The cover closes the motor end of a figure's hip or waist joint, carries the bearing on which the joint's far side turns (up to about 250 N) and holds two encoders on the axis. With the motor's end shield as datum face: it fits a 100 mm bore and takes four M4 screws on a 92 mm circle; a brake 56 mm across reaches 16 mm out, its screw heads 17.7 mm; a 25 x 47 x 12 mm bearing sits from 23 to 35 mm; an encoder holder 18.9 mm across lies from 18 to 33 mm, and its rear sensor must look out of the end. Outside the bearing a turning flange begins at 23 mm, four leads with plugs already fitted must get out at the side, and 12 are needed a year indoors.

Everything that matters is round and must share one axis, so I turn the cover from 6061-T6, working from both sides.

A 5 mm flange, 99.98 mm across, centres it in the housing. The cup over the brake is 70 mm outside and 63 mm inside, with its ceiling at 19 mm, just clear of the brake's screw heads. The 3 mm roof ends at 22 mm, which leaves 1 mm to the turning flange.

The stub for the bearing is 25 mm across with a light press and a small shoulder. Its 19 mm bore takes the encoder holder, and a lip at the end stops it and leaves a 16 mm opening for the sensor. The stub's wall is 3 mm: 250 N at 6 mm gives under 2 MPa.

A 10 mm notch is milled through flange and cup. The leads are laid into it from the open side, so no plug has to pass through a hole.

The part in CadQuery (millimetres):

```python
"""End cover. z runs outward along the joint's axis from the joint's middle; the end shield's datum face lies at z = 35."""

import cadquery as cq

LEAD_IN = 0.5
RING_R = 63
SUPPORT_BEARING = (25, 47, 12)
SUPPORT_Z = 58
SHIELD_R = 50
SHIELD_Z = (31, 35)
SHIELD_BOLT_R = 46
BRAKE_R = 28
SHAFT_END = 50.5
COVER_R, COVER_BORE_R, COVER_FLANGE, COVER_CEILING, COVER_TOP, STUB_BORE_R = 35, 31.5, 5, 54, 57, 9.5
MAGNET, ENCODER, ENCODER_GAP, MAGNET_Z = (6, 2.5), (8, 3), 1, (SHAFT_END - 2, SUPPORT_Z + SUPPORT_BEARING[2])
ENCODER_Z = (MAGNET_Z[0] + MAGNET[1] + ENCODER_GAP, MAGNET_Z[1] - ENCODER_GAP - ENCODER[1])
HOLDER_Z = (ENCODER_Z[0] + 1, ENCODER_Z[1] + ENCODER[1] - 1)
NOTCH_W = 10
SEAT_PLAY = 0.02
PRESS = 0.006
CLEARANCE = 4.5

rim, flange, stub, end = SHIELD_R - SEAT_PLAY / 2, SHIELD_Z[1] + COVER_FLANGE, (SUPPORT_BEARING[0] + PRESS) / 2, SUPPORT_Z + SUPPORT_BEARING[2]

profile = [
    (COVER_BORE_R, SHIELD_Z[1] + LEAD_IN),
    (COVER_BORE_R + LEAD_IN, SHIELD_Z[1]),
    (rim - LEAD_IN, SHIELD_Z[1]),
    (rim, SHIELD_Z[1] + LEAD_IN),
    (rim, flange),
    (COVER_R, flange),
    (COVER_R, COVER_TOP - 1),
    (COVER_R - 1, COVER_TOP),
    (stub + 2.5, COVER_TOP),
    (stub + 2.5, SUPPORT_Z),
    (stub, SUPPORT_Z),
    (stub, end - LEAD_IN),
    (stub - LEAD_IN, end),
    (STUB_BORE_R - 1.5, end),
    (STUB_BORE_R - 1.5, HOLDER_Z[1]),
    (STUB_BORE_R, HOLDER_Z[1]),
    (STUB_BORE_R, COVER_CEILING + LEAD_IN),
    (STUB_BORE_R + LEAD_IN, COVER_CEILING),
    (COVER_BORE_R, COVER_CEILING),
]

notch = (
    cq.Workplane("XY", origin=(BRAKE_R, 0, 0))
    .box(RING_R - BRAKE_R, NOTCH_W, COVER_CEILING, centered=(False, True, False))
)

result = (
    cq.Workplane("XZ")
    .polyline(profile)
    .close()
    .revolve(360, (0, 0, 0), (0, 1, 0))
    .cut(notch)
    # end screws
    .copyWorkplane(cq.Workplane("XY", origin=(0, 0, flange)))
    .polarArray(SHIELD_BOLT_R, 45, 360, 4)
    .hole(CLEARANCE, COVER_FLANGE + 1)
)
```
